This closes the cable side of a robot's wrist bracket, over a plate with R47 mm about the wrist axis that tapers to y ±35 at x 102; a tool plate continues to x 115. Heights are from the plate's outer face. Under it lie leads up to 28 mm high, a clamp 29 mm high at x 56 to 68, y ±23, and three tool sockets centred 14.5 mm high, within y ±21, ending at x 111. The user reaches these from the tool's end, or shuts them off with a 60 × 22 × 1.5 mm plate, R4, on two M4 screws at y ±26. M4 threads in the wrist plate are at (22, ±40.5) and (82, ±33.5). It moves with the tool in a dry hall. 100 a year.

The clamp is the highest thing inside, so the cover is 33 mm high with 3 mm walls, which leaves 1 mm over it. Its outline follows the wrist plate, so no edge stands out to catch a part.

The tool's end is solid for 13 mm, from x 102 to 115. A 43 × 20 mm opening lets the sockets through. Round it, a recess of 61 × 23 mm, 3.5 mm deep, takes the closing plate, whose back then lies 0.5 mm in front of the sockets. Two 5 mm holes in the recess take melted-in M4 inserts, since bare nylon threads would wear with each opening.

A shell with one thick end would sink and warp in a mould, and 100 a year wouldn't pay for one, so I print it in PA12 powder. The fixing screws sit in open notches on 18 mm ledges, where an M4 × 25 reaches 7 mm into the plate.

The model, in CadQuery:

```python
"""Tool cover."""

import math
import cadquery as cq

TOOL_FACE = 115
CLEARANCE = {3: 3.4, 4: 4.5, 5: 5.5, 6: 6.6, 8: 9, 10: 11, 12: 13.5}
COVER_SCALLOP = 10
SCALLOP_LIP = 1.5
COVER_WALL = 3


def grid(xs, ys):
    return [(x, y) for x in xs for y in ys]


def pair(half, middle=0):
    return middle - half, middle + half


CHEEK_R = 47
TOOL_HALF = 35
TOOL_THICK = 13
TOOL_BACK = TOOL_FACE - TOOL_THICK
IDLE_CHEEK = (85, 100)
TOOL_COVER_HIGH, TOOL_COVER_EDGE, TOOL_COVER_LEDGE, TOOL_COVER_NOSE = 33, 7, 18, 2
TOOL_COVER_SCREWS = [*grid([22], pair(40.5)), *grid([82], pair(33.5))]
BLANK, BLANK_AT, BLANK_RECESS, BLANK_RIM, BLANK_SCREWS = (22, 60, 4, 1.5), 114.5, 3.5, 1, pair(26)
BLANK_OPENING = (20, 43, 4)

# direction from the wrist square to the tapering side, on the +Y half
TAPER = math.atan2(TOOL_HALF, TOOL_BACK) + math.acos(CHEEK_R / math.hypot(TOOL_BACK, TOOL_HALF))


def rounded(size, grow=0.0):
    """A rectangle (width, height, corner radius)."""
    return cq.Sketch().rect(size[0] + 2 * grow, size[1] + 2 * grow).vertices().fillet(size[2] + grow)


def scallops(z0, z1, grow=0):
    """A U round each screw of the cover, open toward the nearest edge of its plan."""
    slots = cq.Workplane("XY", origin=(0, 0, z0))
    for x, y in TOOL_COVER_SCREWS:
        a = math.copysign(TAPER, y)
        slots = slots.moveTo(x + COVER_SCALLOP * math.cos(a), y + COVER_SCALLOP * math.sin(a)).slot2D(
            3 * COVER_SCALLOP + 2 * grow, COVER_SCALLOP + 2 * grow, math.degrees(a)
        )
    return slots.extrude(z1 - z0)


def cheek_outline(z, grow=0, end=TOOL_BACK):
    """R47 about the wrist, tapering to the tool plate."""
    r, half = CHEEK_R + grow, TOOL_HALF + grow
    x, y = r * math.cos(TAPER), r * math.sin(TAPER)
    kink = x + (y - half) * math.tan(TAPER)
    tail = [(kink, half), (end, half)] if end > TOOL_BACK else [(end, y - (end - x) / math.tan(TAPER))]
    plan = cq.Workplane("XY", origin=(0, 0, z)).moveTo(x, y).threePointArc((-r, 0), (x, -y))
    for u, v in [*((u, -v) for u, v in tail), *tail[::-1]]:
        plan = plan.lineTo(u, v)
    return plan.close()


# in the tool cover: looks along the tool
COVER_END = cq.Plane(origin=(TOOL_FACE, 0, BLANK_AT - IDLE_CHEEK[1]), xDir=(0, 0, -1), normal=(1, 0, 0))
BLANK_HOLES, INSERT = grid([0], BLANK_SCREWS), (5, 6)

room = (
    cheek_outline(-1, -COVER_WALL)
    .extrude(TOOL_COVER_HIGH - COVER_WALL + 1)
    .faces(">Z")
    .edges()
    .fillet(TOOL_COVER_EDGE - COVER_WALL + 0.5)
    .cut(scallops(-1, TOOL_COVER_HIGH, COVER_WALL))
)

# the end toward the tool isn't rounded with the rest of the rim
cover = (
    cheek_outline(0, end=TOOL_FACE)
    .extrude(TOOL_COVER_HIGH)
    .faces(">Z")
    .edges("not >X")
    .fillet(TOOL_COVER_EDGE)
)

# the lip runs on from each scallop's arc in the top, down to the ledge
cover = (
    cover.cut(scallops(TOOL_COVER_LEDGE, TOOL_COVER_HIGH + 1))
    .faces(">Z")
    .edges(cq.selectors.RadiusNthSelector(0))
    .fillet(SCALLOP_LIP)
)

screw_holes = (
    cq.Workplane("XY")
    .pushPoints(TOOL_COVER_SCREWS)
    .circle(CLEARANCE[4] / 2)
    .extrude(TOOL_COVER_LEDGE + 0.2)
)
cover = cover.cut(room).cut(screw_holes)
cover = cover.faces(">X").edges("not <Z").fillet(TOOL_COVER_NOSE)

# recess for the blank, with a rounded rim
recess = (
    cq.Workplane(COVER_END)
    .workplane(offset=-BLANK_RECESS)
    .placeSketch(rounded(BLANK, grow=0.5))
    .extrude(BLANK_RECESS + 1)
)
cover = (
    cover.cut(recess)
    .edges(cq.selectors.BoxSelector((TOOL_FACE - 1, -31, 2.5), (TOOL_FACE + 1, 31, 26.5), boundingbox=True))
    .fillet(BLANK_RIM)
)

opening = (
    cq.Workplane(COVER_END)
    .workplane(offset=-TOOL_THICK - 1)
    .placeSketch(rounded(BLANK_OPENING))
    .extrude(TOOL_THICK + 1)
)
insert_holes = (
    cq.Workplane(COVER_END)
    .workplane(offset=-BLANK_RECESS)
    .pushPoints(BLANK_HOLES)
    .circle(INSERT[0] / 2)
    .extrude(-(INSERT[1] + 1.5))
)

result = cover.cut(opening).cut(insert_holes)
```
